The housing for a glass lifter's rotation bearings is to be joined to a 9.5 mm steel carrier plate with a 92.5 mm hole. Counting forward from the plate's front face, two opposed taper roller bearings with cups 80 mm across and 15.5 mm wide have their inward faces at 17 and 35 mm and their outer ends at -3 and 55 mm, and each cup needs a shoulder of 72 to 74 mm bore behind it; a gear turns 15.6 mm behind the plate's front face, and fork plates stand 62 mm to either side of the axis. The turning load is 4.2 kN, acting across the axis 152 mm behind that face or, with the pane flat, straight to the rear; the yearly number is 80, for outdoor use.

Both cups must lie on one axis although welding will pull the part about. That settles the shape: one plain 80 mm bore, finished in a single pass after welding, with no solid shoulder in the way. Behind each cup a groove 83.5 mm in diameter and 2.65 mm wide takes a retaining ring as its shoulder.

The bearings' load centres lie 18 mm out from their inward faces, so 54 mm apart. With the pane upright, the rear bearing carries 4.2 kN x 205 / 54 = 16 kN, and its taper pushes the ring with about 5.7 kN. A flat pane pulls with 4.2 kN, and partly tilted both act on the front ring, 7.1 kN at most for a centred pane. The groove's wall offers 449 mm2, so it sees 16 MPa.

The hub is turned from thick S355 tube. Outside it measures 96 mm, which leaves 8 mm of wall and stays clear of the forks. A 92 mm spigot enters the plate's hole, the step beside it rests on the plate, and the end stands 2.5 mm out behind for a weld, still 3.6 mm short of the gear. The bore is finished 0.016 mm under size, to grip the cups.

CAD program (FreeCAD, mm):

```python
"""Hub. One plain bore takes both cups; a circlip behind each is its shoulder.

z runs to the rear, and the carrier plate's front face lies at z = 33.
"""

import FreeCAD as App
import Part
from FreeCAD import Vector

TIGHT = 0.016
PLATE_Y = 33
HUB_D, HUB_SPIGOT, HUB_FRONT, HUB_BACK = 96, 92, -22, 45
BEARING_D = 80
BEARING_W = 20
SEAT_FRONT = HUB_FRONT + BEARING_W
SEAT_BACK = 16
CIRCLIP_GROOVE_D = 83.5
CIRCLIP_GROOVE_W = 2.65
CIRCLIP_Y = (SEAT_FRONT + CIRCLIP_GROOVE_W / 2, SEAT_BACK - CIRCLIP_GROOVE_W / 2)


def spin(profile):
    """Revolves (r, z) corners about the z axis."""
    points = [Vector(r, 0, z) for r, z in profile]
    face = Part.Face(Part.makePolygon(points + points[:1]))
    return face.revolve(Vector(0, 0, 0), Vector(0, 0, 1), 360)


def disc(d, z0, z1):
    return Part.makeCylinder(d / 2, z1 - z0, Vector(0, 0, z0))


seat = (BEARING_D - TIGHT) / 2
part = spin([(seat + 1, HUB_FRONT), (HUB_D / 2 - 1, HUB_FRONT), (HUB_D / 2, HUB_FRONT + 1), (HUB_D / 2, PLATE_Y), (HUB_SPIGOT / 2, PLATE_Y),
             (HUB_SPIGOT / 2, HUB_BACK - 1), (HUB_SPIGOT / 2 - 1, HUB_BACK), (seat + 1, HUB_BACK), (seat, HUB_BACK - 1), (seat, HUB_FRONT + 1)])
for y in CIRCLIP_Y:
    part = part.cut(disc(CIRCLIP_GROOVE_D, y - CIRCLIP_GROOVE_W / 2, y + CIRCLIP_GROOVE_W / 2))

result = part
Part.show(result)
```
